- Moving rail of a crossed roller guide; one hangs on each side under a slide's table.
- Datum: middle of the face towards the rollers; x away from them, y along the travel, z up (mm).
- Rollers 2 diameter, 1.8 long, leaning 45° alternately, centres at x = −0.4. The row is 27 long and shifts from y = −8…19 to −23…4.
- Worst roller: 50 N static, about 210 N in a stop shock.
- Table underside at z = 2; M2 socket screws from below at x = 4.2, y = −16.5, 0, 16.5.
- Fixed base at z = −2.6.
- The table's skirt stands at x = 7.2 on one side; on the other, set screws press there.
- A stop plate on each end, with one M1.6 screw at x = 2.4.
- Room for the rail along y: −24.2 to 28.
- 4,000 a year.

Both sides can use one piece if it is the same from either end, so raceway, screws and end threads are all symmetrical about mid-length.

It is O1 tool steel, milled from flat bar, hardened, and ground all round and in the vee. The back needs grinding too, since the skirt or the set screws locate it. At 0.87 mm of contact a roller presses with about 1,440 MPa at 50 N and 3,000 MPa in the shock; hardened steel stands about 4,000 MPa.

The section is 7.2 × 4 mm, which leaves 0.6 mm over the base. Counterbores 2.1 mm deep sink the 2 mm screw heads and leave 1.9 mm of steel under them. Their edge stays 1.1 mm from the vee's root.

At 48 mm long, the rail leaves the row 1 mm of room at one end of the travel and 5 mm at the other.

The part in OpenSCAD (millimetres):

```openscad
// Outer rail. The origin is the middle of the face that has the raceway.

$fn = 96;
eps = 0.01;

lead_in = 0.3;
M1_6 = 1.6;
pitch = 0.35;  // M1.6
clearance_d = 2.3;  // M2
counterbore_d = 4.1;  // M2
drill_point = 140;
tap_run_out = 2;  // pitches of drilled hole under a blind thread
tool_x = 10;
roller_d = 2;
rail_gap = 0.8;
roller_preload = 0.001;  // 10 to 15 N a roller, at 0.01 N m on each preload screw: a crept row skids back under 30 N
outer_w = 7.2;
outer_h = 4;
outer_l = 48;
outer_pitch = 16.5;
outer_head_depth = 2.1;
centre_w = 10;
vee_relief_w = 25.4 / 32;  // run-out for the grinding wheel
vee_relief_depth = 1;
track_x = (centre_w + rail_gap) / 2;
outer_x = track_x + rail_gap / 2;
vee_depth = (roller_d - roller_preload) * cos(45) - rail_gap / 2;
outer_holes = [-outer_pitch, 0, outer_pitch];
stop_x = 8.2;
end_thread_l = 3.2;

function tap_drill(thread) = thread - pitch;

function point_l(d) = d / 2 / tan(drill_point / 2);

// Holes go down from z = 0.
module flat_hole(d, depth) {
    translate([0, 0, -depth])
        cylinder(d = d, h = depth + eps);
}

module drilled_hole(d, depth) {
    rotate_extrude()
        polygon([
            [0, -depth - point_l(d)],
            [d / 2, -depth],
            [d / 2, eps],
            [0, eps]
        ]);
}

// A 90 degree chamfer.
module chamfer_mouth(d, width) {
    translate([0, 0, -width])
        cylinder(r1 = d / 2, r2 = d / 2 + width + eps, h = width + eps);
}

module tapped_hole(thread, depth) {
    flat_hole(thread, depth);
    drilled_hole(tap_drill(thread), depth + tap_run_out * pitch);
}

module counterbored_hole() {
    flat_hole(clearance_d, outer_h + eps);
    flat_hole(counterbore_d, outer_head_depth);
}

// A 90 degree raceway that opens toward -x, with a relief at its root.
module vee_section() {
    polygon([
        [-eps, -vee_depth - eps],
        [vee_depth, 0],
        [-eps, vee_depth + eps]
    ]);
    translate([-eps, -vee_relief_w / 2])
        square([vee_relief_depth + eps, vee_relief_w]);
}

difference() {
    rotate([90, 0, 0])
        linear_extrude(outer_l, center = true)
            difference() {
                translate([0, -outer_h / 2])
                    square([outer_w, outer_h]);
                vee_section();
            }

    for (y = outer_holes)
        translate([tool_x - outer_x, y, -outer_h / 2])
            rotate([180, 0, 0])
                counterbored_hole();

    for (end = [-1, 1]) {
        translate([stop_x - outer_x, end * outer_l / 2, 0])
            rotate([-90 * end, 0, 0])
                tapped_hole(M1_6, end_thread_l);
        translate([track_x - outer_x, end * outer_l / 2, 0])
            rotate([-90 * end, 0, 0])
                chamfer_mouth(roller_d, lead_in);
    }
}
```
